This link turns on the waist reducer of a floor-standing welding robot and carries the shoulder. Heights are from the floor, distances from the waist axis. The reducer (body Ø240, pilot Ø156, twelve M8 on Ø174) bears upward at 525; its motor's adapter, Ø200 with six M8 on the same circle, sits at 546. The shoulder axis is horizontal, 280 out and 710 up. Its reducer's flange (pilot Ø135, twelve M8 on Ø174) lies 31 right of the middle plane, its 116 mm square motor (pilot Ø110, four M8 on Ø130) 75 left, and a Ø42 × 12 bearing steadies the shaft between them. A cable liner of Ø330 lines the inside below. Cables for the arm leave through a hood, held by three M5, whose face is centred 155 forward, 188 right and 566 up. The arm swings from 70° back to 145° forward of upright, and meets a buffer just beyond each end. The shoulder peaks at 1,400 N·m; in a crash, two buffers 100 from its axis take 28 kN, and a stop ring reaching radius 159, at heights 176 to 201, must be pushed with 22 kN. We need 200 a year.

Two drives at right angles, a cable space and two crash stops have to hold together as one stiff piece, so I cast it in iron, in sand. Cores form the column's inside and the shoulder drum, and a weldment would need many skew joints for the same shape. The column is a skirt with an 8 mm wall round the liner.

The deck is 21 mm thick between its two machined faces. Reducer and adapter have separate screws in it, so the motor comes off without disturbing the reducer. The shoulder drum, about Ø216, takes the reducer at its right end and the motor, sunk 50 mm, at its left; a web between them holds the bearing.

A dog inside the skirt reaches in to radius 149, which overlaps the ring by 10 mm. It is 20° wide and 40 high, so 22 kN shears its root at about 10 MPa. The buffers stand on short ledges, and a cheek runs out under both to carry their 28 kN into the drum.

The model, in build123d:

```python
"""Turret."""

import math
from collections import namedtuple
from functools import cache
from build123d import *

SHOULDER_X, SHOULDER_Z = 280, 710
SHOULDER_BACK = 70
SHOULDER_FORWARD = 145
SEAT = 0.01  # taken off the diameter of the bearing's housing
LEAD_IN = 0.5
TOOLING_D = 8  # holes that hold a casting on the mill; they are plugged afterwards
PITCH = {3: 0.5, 4: 0.7, 5: 0.8, 6: 1, 8: 1.25, 10: 1.5, 12: 1.75, 14: 2}
CLEAR = {3: 3.4, 4: 4.5, 5: 5.5, 6: 6.6, 8: 9, 10: 11, 14: 15.5}
Bearing = namedtuple("Bearing", "bore outside width")
B6004 = Bearing(20, 42, 12)
Motor = namedtuple("Motor", "side length flange neck pilot circle bolt shaft shaft_length key")
BIG_MOTOR = Motor(116, 210, 13, 42, 110, 130, 8, 19, 40, 6)
Reducer = namedtuple("Reducer", "flange flange_from flange_to body pilot length output race recess circle bolt out_circle out_bolt dowel bore key ratio")
SIZE58 = Reducer(196, 50, 68, 240, 156, 114, 195, 30, 60, 174, 8, 84, 14, 50, 19, 6, 120)  # 2800 rpm at full speed, of 3000 allowed on grease; its large bearing allows 2180 Nm of tilt; the arm asks 850 at rest and 1750 at the shoulder's peak
SIZE50 = Reducer(190, 55, 71, 158, 135, 90, 120, 33, 60, 174, 8, 84, 14, 50, 19, 6, 120)  # 2800 rpm of 3500
DRAIN_PLUG, DRAIN_SUNK, DRAIN_RUN_OUT = (8, 8), 1, 2  # thread and length, how far it lies under the surface, and the tap's lead beyond it
SHOULDER_DRAIN = (60, -23, 43)
PEDESTAL_TOP = 457
COLUMN_R, COLUMN_WALL, COLUMN_FOOT, COLUMN_TOP, DECK = 173, 8, 144, 540, 548
BEAD_R, BEAD_H = 184, 20
GUARD_Z = 174
WRAP_D = 33
LOOP_TOP = 452
LOOP_END = 45
LOOP_CLIP = (26, 15, 3)
WAIST_DOG, WAIST_DOG_TURN, WAIST_DOG_Z = (149, 20, 40), 355, 164  # inner radius, degrees and height of the dog in the column
COLUMN_PAD, COLUMN_PAD_AT = (36, 34, 4), (-17, 177)
CABLE_HOLE = 32  # passes a motor's plug
ADAPTER_R = 100
RECESS_R, RECESS_SHIFT = 106, 28
DRUM_R, DRUM_RIGHT, DRUM_LEFT, CHEEK_Y = 108, -96, 125, -128
SHOULDER_FACE, SHOULDER_MOTOR_Y = -102, 75  # output face of the shoulder reducer, and flange of its motor
SHOULDER_PORT, WAIST_PORT = (0, 45), (227, 114)  # grease ports: angle and height, angle and radius
SHOULDER_BUFFER, SHOULDER_OVERRUN = (32, 34, 8, 10), 1.5
STOP_R, STOP_Y, STOP_FLANKS, STOP_LEDGE = 100, -115, (20, -20), (36, 38, 16)  # the buffers meet the flanks of a block on the upper arm; the ledges lie low and short, so that the elbow's motor passes while a buffer gives
OUTLET, OUTLET_AT, OUTLET_TILT, OUTLET_Y = (116, 84), (155, 566), 28, -188
HATCH, HATCH_AT, HATCH_TURN = (76, 40, 2), (-133, 22, 556), 80


def level(z):
    return Plane.XY.offset(z)


def side(y):
    """Sketch coordinates are x and z; the normal points to the robot's right."""
    return Plane.XZ.offset(-y)


def polar(r, angle, about=(0, 0)):
    return about[0] + r * math.cos(math.radians(angle)), about[1] + r * math.sin(math.radians(angle))


def circle_of(d, count, first=0, about=(0, 0)):
    return [polar(d / 2, first + k * 360 / count, about) for k in range(count)]


def corners(w, h, about=(0, 0)):
    return [(about[0] + i * w / 2, about[1] + j * h / 2) for i, j in ((1, 1), (-1, 1), (-1, -1), (1, -1))]


def radial(r, angle, y, about=(0, 0)):
    """Faces outward on a drum whose axis runs along y."""
    (x, z), (u, w) = polar(r, angle, about), polar(1, angle)
    return Plane((x, y, z), (0, 1, 0), (u, 0, w))


def spots(plane, points=((0, 0),), back=False):
    """Places on a plane, with z out of the metal; back: the metal lies on the normal's side."""
    return [Plane(plane.from_local_coords(p), plane.x_dir, -plane.z_dir if back else plane.z_dir).location for p in points]


def spot(plane, point=(0, 0), back=False):
    return spots(plane, [point], back)[0]


def outline(points):
    """A closed figure. A third number rounds its corner, or chamfers it if negative."""
    with BuildSketch(mode=Mode.PRIVATE) as figure:
        area = sum(a[0] * b[1] - b[0] * a[1] for a, b in zip(points, [*points[1:], points[0]]))
        Polygon(*[p[:2] for p in (points if area > 0 else points[::-1])], align=None)
        for x, y, size in (p for p in points if len(p) > 2 and p[2]):
            corner = figure.vertices().sort_by_distance((x, y, 0))[0]
            fillet(corner, size) if size > 0 else chamfer(corner, -size)
    return figure.sketch


def oblong(w, h, r=0, about=(0, 0)):
    return outline([(*p, r) for p in corners(w, h, about)])


def discs(*circles):
    """Circles (x, y, r) merged into one figure."""
    with BuildSketch(mode=Mode.PRIVATE) as figure:
        for x, y, r in circles:
            with Locations((x, y)):
                Circle(r)
    return figure.sketch


def slot(length, width, about=(0, 0), turn=0):
    with BuildSketch(mode=Mode.PRIVATE) as figure:
        with Locations(about):
            SlotOverall(length, width, rotation=turn)
    return figure.sketch


def turned(profile, place=Plane.XY, mode=Mode.ADD):
    """Revolves a profile of (r, z) about the z of a place."""
    plane = place if isinstance(place, Plane) else Plane(place)
    revolve(Plane(plane.origin, plane.x_dir, -plane.y_dir) * outline(profile), Axis(plane.origin, plane.z_dir), mode=mode)


def tube(inner, outer, start, end, edge=0):
    """The profile of a ring or, with inner 0, of a disc."""
    hole = -edge if inner else 0
    return [(inner, start, hole), (outer, start, -edge), (outer, end, -edge), (inner, end, hole)]


def pad(sketch, plane, height, draft=0, edge=0, mode=Mode.ADD):
    """Extrudes a sketch along the plane's normal, or against it if height is negative; edge rounds the far end."""
    way = plane.z_dir * math.copysign(1, height)
    with BuildPart(mode=Mode.PRIVATE) as feature:
        for face in (plane * sketch).faces():
            extrude(face if face.normal_at().dot(way) > 0 else -face, abs(height), taper=draft)
        if edge:
            fillet(feature.faces().sort_by(Axis(plane.origin, way))[-1].edges(), edge)
    add(feature.part, mode=mode)


def cut(sketch, plane, height, draft=0, edge=0):
    pad(sketch, plane, height, draft, edge, Mode.SUBTRACT)


def blend(radius):
    """Rounds the corners in which the last feature meets the casting."""
    fillet(edges(Select.NEW), radius)


Holes = namedtuple("Holes", "places d depth kind through head", defaults=("plain", False, None))
Seat = namedtuple("Seat", "place steps")


def clear(places, size, depth, head=None):
    return Holes(places, CLEAR[size], depth, "plain", True, head)


def tapped(places, size, depth, through=False):
    return Holes(places, size, depth, "tap", through)


def tap_drill(size):
    return round(size - PITCH[size] + 0.001, 1)


def drill_depth(holes):
    """How deep the full diameter is drilled."""
    return holes.depth + (0 if holes.through else {"tap": 3 * PITCH.get(holes.d, 0), "ream": 1.5}.get(holes.kind, 0))


def drill(*patterns):
    for holes in patterns:
        r, deep = holes.d / 2, drill_depth(holes)
        profile = [(0, 0), (r, 0), (r, -holes.depth)]
        if holes.kind == "sink":
            profile[1:2] = [(holes.head / 2, 0), (r, r - holes.head / 2)]
        elif holes.head:
            profile[1:2] = [(holes.head[0] / 2, 0), (holes.head[0] / 2, -holes.head[1]), (r, -holes.head[1])]
        if deep > holes.depth:
            r = tap_drill(holes.d) / 2 if holes.kind == "tap" else r - 0.1
            profile += [(r, -holes.depth), (r, -deep)]
        profile.append((0, -deep - (0 if holes.through or holes.kind == "flat" else 0.6 * r)))
        with BuildPart(mode=Mode.PRIVATE) as hole:
            turned(profile)
        with Locations(*holes.places):
            add(hole.part, mode=Mode.SUBTRACT)


def bore(*seats):
    for seat in seats:
        profile, top = [(0, 0)], 0
        for d, depth, *fit in seat.steps:
            profile += [(d / 2 + LEAD_IN, -top), (d / 2, -top - LEAD_IN)] if fit else [(d / 2, -top)]
            profile.append((d / 2, -depth))
            top = depth
        turned([*profile, (0, -top)], seat.place, Mode.SUBTRACT)


def motor_holes(motor, about=(0, 0)):
    return circle_of(motor.circle, 4, 45, about)


def flange_holes(unit, about=(0, 0)):
    return circle_of(unit.circle, 12, 15, about)


def upright(r, angle, z):
    """Faces outward on a drum whose axis runs along z."""
    return Plane((*polar(r, angle), z), (0, 0, 1), (*polar(1, angle), 0)).location


def gauge_seats(*places):
    """One on each side of a joint; the zeroing gauge's two pins enter them in the transport pose."""
    return Holes(places, 4, 4, "fit")


def drain(place, depth, through=False):
    """The way out of a grease room, and the thread for its plug, which tightens in the run-out."""
    size, length = DRAIN_PLUG
    return Holes([place], tap_drill(size), depth, "plain", through), tapped([place], size, length + DRAIN_SUNK + DRAIN_RUN_OUT)


def sector(inner, outer, middle, degrees):
    with BuildSketch(mode=Mode.PRIVATE) as figure:
        Circle(outer)
        add(outline([(0, 0), *[polar(2 * outer, middle + way * degrees / 2) for way in (-1, 1)]]), mode=Mode.INTERSECT)
        Circle(inner, mode=Mode.SUBTRACT)
    return figure.sketch


SHOULDER = (SHOULDER_X, SHOULDER_Z)
WEB = [(-45, 527), (178, 710), SHOULDER, polar(DRUM_R - 2, -50, SHOULDER), (158, 484), (-45, 484)]
STOP_TURNS = (90 + SHOULDER_BACK + SHOULDER_OVERRUN, 90 - SHOULDER_FORWARD - SHOULDER_OVERRUN)  # where the upper arm points as it meets each buffer


def at_stop(n, along, behind):
    """Measured along the upper arm as it meets a buffer, and from that buffer's foot into the ledge."""
    return polar(STOP_FLANKS[n] + (1, -1)[n] * (SHOULDER_BUFFER[1] + behind), STOP_TURNS[n] + 90, polar(along, STOP_TURNS[n], SHOULDER))


CHEEK = [WEB[0], at_stop(0, 114, 8), at_stop(0, 70, 8), at_stop(1, 60, 6), at_stop(1, 114, 6), *WEB[-2:]]  # it runs out under both ledges
RIB = [(-112, 530), (225, 826, 25), (285, 812), SHOULDER, (150, 530)]
OUTLET_FACE = Plane(spot(side(OUTLET_Y), OUTLET_AT) * Rot(0, 0, OUTLET_TILT))
OUTLET_WINDOW, HOOD_SCREWS = (78, 50, 14), corners(94, 62)[1:]
HATCH_FACE = Plane(HATCH_AT, (*polar(1, HATCH_TURN), 0))
HATCH_SCREWS = [(-30, 0), (30, 0)]
WAIST_FLANGE_Z, ADAPTER_Z = PEDESTAL_TOP + SIZE58.flange_to, DECK - 2  # the deck lies on the reducer, and the motor's adapter on the deck
SHOULDER_FLANGE_Y = SHOULDER_FACE + SIZE50.flange_to
SHOULDER_BEARING_Y = SHOULDER_FACE + SIZE50.length
REDUCER_ROOM_R = SIZE50.flange / 2 + 3
WAIST_SEAT = Seat(spot(level(DECK)), [(2 * ADAPTER_R + 2, DECK - ADAPTER_Z), (SIZE58.pilot, DECK - WAIST_FLANGE_Z, "fit")])
WAIST_FACE = (SIZE58.flange + 4, WAIST_FLANGE_Z - 3, WAIST_FLANGE_Z)  # under the deck: diameter, as cast and as faced
WAIST_HOLES = clear(spots(level(ADAPTER_Z), flange_holes(SIZE58)), SIZE58.bolt, ADAPTER_Z - WAIST_FLANGE_Z)
ADAPTER_SCREWS = circle_of(SIZE58.circle, 6)
WAIST_TAPS = tapped(spots(level(ADAPTER_Z), ADAPTER_SCREWS), 8, ADAPTER_Z - WAIST_FLANGE_Z, True)
SHOULDER_FLOOR = SHOULDER_FLANGE_Y - 3
SHOULDER_SEAT = Seat(spot(side(SHOULDER_FLOOR), SHOULDER), [(SIZE50.flange + 2, 3), (SIZE50.pilot, 11, "fit"), (B6004.outside - SEAT, SHOULDER_BEARING_Y + B6004.width - SHOULDER_FLOOR, "fit"), (37, 39)])
SHOULDER_CLIP = (44.5, SHOULDER_BEARING_Y - 1.85, SHOULDER_BEARING_Y)  # groove for a DIN 472 ring
SHOULDER_TAPS = tapped(spots(side(SHOULDER_FLANGE_Y), flange_holes(SIZE50, SHOULDER)), SIZE50.bolt, 17)
MOTOR_FLOOR, MOTOR_WALL = SHOULDER_MOTOR_Y + 3, 25
SHOULDER_MOTOR_SEAT = Seat(spot(side(MOTOR_FLOOR), SHOULDER, back=True), [(170, 3), (BIG_MOTOR.pilot, MOTOR_WALL, "fit")])
SHOULDER_MOTOR_TAPS = tapped(spots(side(SHOULDER_MOTOR_Y), motor_holes(BIG_MOTOR, SHOULDER), back=True), BIG_MOTOR.bolt, 14)
HOOD_TAPS = tapped(spots(OUTLET_FACE, HOOD_SCREWS), 5, 10)
HATCH_TAPS = tapped(spots(HATCH_FACE, HATCH_SCREWS), 5, 10)
TURRET_TOOLING = Holes(spots(level(COLUMN_TOP), [(-25, 152), (-60, -140), (-140, -60)]), TOOLING_D, 16, "plain", True)
DECK_CABLE_AT = (-105, 89)
SIDE_CABLE_HOLE = Holes(spots(side(114), [(209, 572)], back=True), CABLE_HOLE, 14, "plain", True)
NIPPLE_TAP = tapped(spots(level(DECK), [polar(*WAIST_PORT[::-1])]), 6, 8)
GREASE_WAY = Holes(NIPPLE_TAP.places, 4.5, 26, "plain", True)  # for the nipple's tail
SHOULDER_NIPPLE_TAP = tapped([radial(DRUM_R - 1, SHOULDER_PORT[0], SHOULDER_FACE + SHOULDER_PORT[1], SHOULDER).location], 6, 9.5, True)
SHOULDER_DRAIN_WAY, SHOULDER_DRAIN_TAP = drain(radial(DRUM_R, *SHOULDER_DRAIN[:2], SHOULDER).location, SHOULDER_DRAIN[2])
GUARD_ANGLES = range(15, 360, 40)
GUARD_HOLES = clear([upright(COLUMN_R, a, GUARD_Z) for a in GUARD_ANGLES], 4, COLUMN_WALL + 0.5)
LOOP_CLIP_RISE = WRAP_D / 2 + LOOP_CLIP[2] - 0.3
LOOP_SEAT = LOOP_TOP - LOOP_CLIP_RISE
LOOP_SCREWS = (LOOP_SEAT - 38, LOOP_SEAT - 14)
LOOP_HOLES = clear([upright(COLUMN_R, LOOP_END, z) for z in LOOP_SCREWS], 5, COLUMN_WALL + 0.5)
SHOULDER_GAUGE_TURN = 20
TURRET_GAUGES = gauge_seats(upright(BEAD_R, 100, COLUMN_FOOT + 8), radial(DRUM_R - 1.5, SHOULDER_GAUGE_TURN, DRUM_RIGHT + 8, SHOULDER).location)
BUFFER_TAPS = tapped([Plane((x, STOP_Y, z), (0, 1, 0), (u, 0, w)).location for n, turn in enumerate((-90, 90)) for (x, z), (u, w) in [(at_stop(n, STOP_R, 0), polar(1, STOP_TURNS[n] + turn))]],
                     SHOULDER_BUFFER[2], SHOULDER_BUFFER[3] + 2)


def recess(grow=0):
    """The room round the waist motor."""
    return slot(2 * (RECESS_R + grow) + RECESS_SHIFT, 2 * (RECESS_R + grow), (RECESS_SHIFT / 2, 0))


@cache
def turret_body():
    with BuildPart() as body:
        pad(outline(WEB), side(0), -DRUM_RIGHT - 1, 1)
        pad(outline(WEB), side(0), -114, 1, 8)
        pad(outline(CHEEK), side(0), -CHEEK_Y, 1, 4)
        cut(recess(), level(DECK), 300)
        turned([(0, COLUMN_FOOT), (BEAD_R, COLUMN_FOOT, 6), (BEAD_R, COLUMN_FOOT + BEAD_H - 4, 6), (COLUMN_R, COLUMN_FOOT + BEAD_H + 2, 4), (COLUMN_R, COLUMN_TOP, 13),
                (142, COLUMN_TOP, 6), (136, DECK, 4), (0, DECK)])
        fillet(body.edges(Select.NEW).filter_by(lambda edge: abs(edge.center().Y) > 100), 5)
        pad(oblong(OUTLET[0] + 6, OUTLET[1] + 6, 10), OUTLET_FACE.offset(-90), 90, 2)
        blend(3)
        turned([(0, DRUM_RIGHT), (DRUM_R - 2, DRUM_RIGHT, 3), (DRUM_R + 0.5, 0), (DRUM_R - 2.5, DRUM_LEFT, 4), (0, DRUM_LEFT)], spot(side(0), SHOULDER, back=True))
        for seat in BUFFER_TAPS.places:  # the ledges that carry the shoulder's buffers
            pad(oblong(STOP_LEDGE[1], STOP_LEDGE[0], 11, (2, 0)), Plane(seat), -STOP_LEDGE[2], 0, 4)
        with BuildPart(mode=Mode.PRIVATE) as rib:
            pad(outline(RIB), side(100), -20, 0, 5)
            cut(recess(), level(DECK), 300)
        add(rib.part)
        pad(oblong(HATCH[0] + 10, HATCH[1] + 10, 14), HATCH_FACE.offset(-22), 22, 3)
        blend(6)
        pad(slot(76, 42, (-119, 97), 52), level(COLUMN_TOP - 25), 47, 4, 12)
        pad(oblong(*COLUMN_PAD, COLUMN_PAD_AT), side(12 - COLUMN_R), 18, 3, 2)
    return body.part


@cache
def turret_room():
    with BuildPart() as room:
        pad(outline([(40, 520), (176, 698), (300, 680), (330, 627), (155, 494), (40, 494)]), side(104), 189)
        cut(recess(10), level(COLUMN_TOP - 14), 300)
        cut(discs((*SHOULDER, DRUM_R + 2)), side(DRUM_LEFT), 300)
        cut(discs((0, 0, RECESS_R + 6)), level(DECK - 36), 40)
        inside = COLUMN_R - COLUMN_WALL
        turned([(0, COLUMN_FOOT - 1), (inside, COLUMN_FOOT - 1), (inside, COLUMN_TOP - 14, 10), (RECESS_R + 12, COLUMN_TOP - 14, 5), (RECESS_R - 2, WAIST_FACE[1], 5),
                (SIZE58.pilot / 2 - 3, WAIST_FACE[1]), (SIZE58.pilot / 2 - 3, DECK + 1), (0, DECK + 1)])
        reach, degrees, height = WAIST_DOG
        cut(sector(reach, COLUMN_R, WAIST_DOG_TURN, degrees), level(WAIST_DOG_Z), height)
        pad(discs((*DECK_CABLE_AT, CABLE_HOLE / 2)), level(DECK), -26)
        pad(discs((*DECK_CABLE_AT, CABLE_HOLE / 2 + 3.5)), level(DECK), 16)
        pad(oblong(*OUTLET_WINDOW), OUTLET_FACE.offset(1), -115)
    return room.part


@cache
def shoulder_room():
    """Reducer on the right, motor on the left, and between them the coupling and the web that carries the bearing."""
    web, neck, mouth, wall = SHOULDER_FLANGE_Y + 36, 15, BIG_MOTOR.pilot / 2 - 3, MOTOR_FLOOR - MOTOR_WALL
    with BuildPart() as room:
        turned([(0, CHEEK_Y - 6), (REDUCER_ROOM_R, CHEEK_Y - 6), (REDUCER_ROOM_R, SHOULDER_FLOOR), (neck, SHOULDER_FLOOR), (neck, web), (36, web), (48, web - 8, 4), (REDUCER_ROOM_R, web - 8, 8),
                (REDUCER_ROOM_R - 1, wall, 8), (mouth, wall), (mouth, MOTOR_FLOOR), (REDUCER_ROOM_R - 3, MOTOR_FLOOR, 6), (REDUCER_ROOM_R - 2, DRUM_LEFT + 4), (0, DRUM_LEFT + 4)],
               spot(side(0), SHOULDER, back=True))
    return room.part


with BuildPart() as turret:
    add(turret_body())
    add([turret_room(), shoulder_room()], mode=Mode.SUBTRACT)
    bore(WAIST_SEAT, SHOULDER_SEAT, SHOULDER_MOTOR_SEAT)
    turned(tube(0, SHOULDER_CLIP[0] / 2, *SHOULDER_CLIP[1:]), spot(side(0), SHOULDER, back=True), Mode.SUBTRACT)
    turned(tube(0, WAIST_FACE[0] / 2, *WAIST_FACE[1:]), mode=Mode.SUBTRACT)
    drill(WAIST_HOLES, WAIST_TAPS, SHOULDER_TAPS, SHOULDER_MOTOR_TAPS, HOOD_TAPS, HATCH_TAPS, TURRET_TOOLING, SIDE_CABLE_HOLE, NIPPLE_TAP, GREASE_WAY, SHOULDER_NIPPLE_TAP,
          SHOULDER_DRAIN_WAY, SHOULDER_DRAIN_TAP, GUARD_HOLES, LOOP_HOLES, BUFFER_TAPS, TURRET_GAUGES)

result = turret.part
```
